The wheel wanted here takes the motor's speed down 5:1 in a servo, and 50,000 a year have to be cheap.

The motor's pinion has 10 teeth, module 0.3, 20°, profile shift +0.4. It stands at 9.0 mm centres, with its teeth from z=25.9 to 28.3 above the case's underside. The wheel is fixed to a hardened 11-tooth pinion of module 0.3, 20° and profile shift +0.4, whose toothed stub is 3.7 mm across the tips and starts at z=27.0. The stub's length can follow the wheel.

Room is tight: the deck is at z=26.7 and the next wheel's underside is at z=28.3, and both gears can float a little. The output shaft, 5.7 mm across here, passes at 10.8 mm from the wheel's axis. Expect 0.045 N m at stall and 3,560 rpm running free, in grease.

A light load and little height point to a flat disc. The teeth see 0.045 N m / 7.5 mm = 6 N. On a 0.8 mm face that is 6 / (0.8 × 0.3) = 25 MPa before the form factor, so plain DC01 strip is ample. The blank comes from a compound die, which costs less per piece than turning; the hole is then broached and the teeth hobbed.

At 0.8 mm thick, the wheel fills z=27.0 to 27.8. That leaves 0.3 mm over the deck and 0.5 mm under the next wheel, more than the gears can float.

It has 50 teeth with a shift of -0.4, and is 15.36 mm across. A round hole in such thin metal would grip the pinion poorly. A toothed hole takes the stub instead, 0.04 mm tight on its tips for centring, with the flanks carrying the torque.

CAD program (CadQuery, mm):

```python
"""First wheel. Its underside is at z=0 here, and at z=27.0 above the case's underside."""

import math
import cadquery as cq


def mesh(module, pinion, wheel, shift=0.4, angle=20):
    """The pinion's profile is shifted out, and the wheel's in by as much."""
    return (module, pinion, shift, angle), (module, wheel, -shift, angle)


MOTOR_MESH = mesh(0.3, 10, 50)
FIRST_MESH = mesh(0.3, 11, 49)
BACKLASH = 0.02  # off each tooth
STUB_PRESS = 0.04
STUB_PLAY = 0.01  # across each stub tooth: its tip centres the wheel
FIRST_FACE = 0.8
FIRST_STUB_D = 3.7
FIRST_PILOT_D = 2.9


def tip_d(gear):
    module, teeth, shift, _ = gear
    return module * (teeth + 2 + 2 * shift)


def polar(r, angle):
    return r * math.cos(angle), r * math.sin(angle)


def half_tooth(gear, r, backlash):
    """Half the angle that an involute tooth covers at radius r."""
    module, teeth, shift, angle = gear
    a = math.radians(angle)
    here = math.acos(min(1, module * teeth / 2 * math.cos(a) / r))
    thickness = module * (math.pi / 2 + 2 * shift * math.tan(a)) - backlash
    return thickness / (module * teeth) + math.tan(a) - a - math.tan(here) + here


def tooth_gaps(gear, height, backlash=BACKLASH):
    """The gaps between involute teeth; one tooth points along +x."""
    module, teeth, shift, angle = gear
    root = module * (teeth / 2 - 1.25 + shift)
    out = tip_d(gear) / 2 + 0.05 * module
    start = module * teeth / 2 * math.cos(math.radians(angle))
    middle = (start + out) / 2

    def flank(r, side):
        return polar(r, side * (math.pi / teeth - half_tooth(gear, r, backlash)))

    gap = (
        cq.Workplane("XY")
        .moveTo(*flank(root, -1))
        .lineTo(*flank(start, -1))
        .threePointArc(flank(middle, -1), flank(out, -1))
        .lineTo(out + module, 0)
        .lineTo(*flank(out, 1))
        .threePointArc(flank(middle, 1), flank(start, 1))
        .lineTo(*flank(root, 1))
        .close()
        .extrude(height)
        .val()
    )
    return (
        cq.Workplane("XY")
        .polarArray(0, 180 / teeth, 360, teeth)
        .eachpoint(lambda loc: gap.moved(loc))
    )


def stub_hole(gear, stub_d, pilot_d, height):
    """The broached hole that takes a pinion's stub teeth, tight on their round tips."""
    pilot = cq.Workplane("XY").circle(pilot_d / 2 + 0.01).extrude(height)
    return (
        cq.Workplane("XY")
        .circle((stub_d - STUB_PRESS) / 2)
        .extrude(height)
        .cut(tooth_gaps(gear, height, BACKLASH - STUB_PLAY))
        .union(pilot)
    )


_, gear = MOTOR_MESH
pinion, _ = FIRST_MESH
hole = stub_hole(pinion, FIRST_STUB_D, FIRST_PILOT_D, FIRST_FACE)

result = (
    cq.Workplane("XY")
    .circle(tip_d(gear) / 2)
    .extrude(FIRST_FACE)
    .cut(tooth_gaps(gear, FIRST_FACE))
    .cut(hole)
)
```
